Six of these carry the two track frames of a crawler on its flameproof hull, 360 a year. With the outer face of a 76 mm reinforcing pad as datum, pad and hull wall together are 14 mm thick inward, and the track frame's inner plate must seat 44 mm outward; from that plate a 24.96 mm round neck stands 7 mm toward the hull, and an M10 screw on the same axis reaches 20 mm past the plate's face. No hole may open into the hull; in rough going each post takes 2.8 kN upward, three times its share of the laden weight, in the track's middle plane 87 mm out, and it works in mud and rain.

The load bends the post at the pad with 2.8 kN × 87 mm = 244 N m. A 40 mm round bar sees 39 MPa there, and its 30 mm spigot at most 92 MPa.

I turn it from S355 bar, which welds well. A 30 mm spigot passes through pad and wall, so the post is held on both sides of the 14 mm, and its 40 mm shoulder rests on the pad.

The outer face and a 25 mm socket, 8 mm deep, locate the track frame. The socket carries the neck, so the screw only clamps. Both are cut after welding, because the six posts must agree with one another and the weld would move them.

The M10 thread is 16 mm deep below the socket, and the screw uses 12 of it. Behind the drill point 27 mm of solid steel remain, so the hull stays closed.

The part in CadQuery (millimetres):

```python
"""Post."""

import math
import cadquery as cq

TRACK_Y = 325  # from the middle of the hull to the middle of a track
PLATE_T = 6
TRUSS_IN = 37
TRUSS_OUT = TRUSS_IN + PLATE_T
SLEEVE_HOLE = 25
POST_D, POST_SPIGOT_D, POST_SOCKET, POST_TAP, POST_DRILL = 40, 30, 8, 16, 21
POST_PAD_T = 8
HULL_HALF = 230
SIDE_T = 6


def section(*points):
    """Half section (radius, z) of a turned piece."""
    return cq.Workplane("XZ").polyline(points).close()


def blind(tap, core, thread, depth, top=0):
    """Half section of a blind tapped hole with its drill point."""
    point = depth + core / 2 / math.tan(math.radians(70))
    return section(*[(r, top - z) for r, z in [(0, 0), (tap / 2, 0), (tap / 2, thread), (core / 2, thread), (core / 2, depth), (0, point)]])


POST_SEAT = TRACK_Y - TRUSS_OUT - HULL_HALF - POST_PAD_T
POST_PROFILE = [(POST_SPIGOT_D / 2 - 1, -POST_PAD_T - SIDE_T), (POST_SPIGOT_D / 2, 1 - POST_PAD_T - SIDE_T), (POST_SPIGOT_D / 2, 0), (POST_D / 2, 0), (POST_D / 2, POST_SEAT)]

r, floor = SLEEVE_HOLE / 2, POST_SEAT - POST_SOCKET
post = section(
    (0, POST_PROFILE[0][1]), *POST_PROFILE, (r + 0.5, POST_SEAT), (r, POST_SEAT - 0.5), (r, floor), (0, floor)
).revolve(360, (0, 0, 0), (0, 1, 0))
post = post.cut(blind(10, 8.5, POST_TAP, POST_DRILL, floor).revolve(360, (0, 0, 0), (0, 1, 0)))

result = post
```
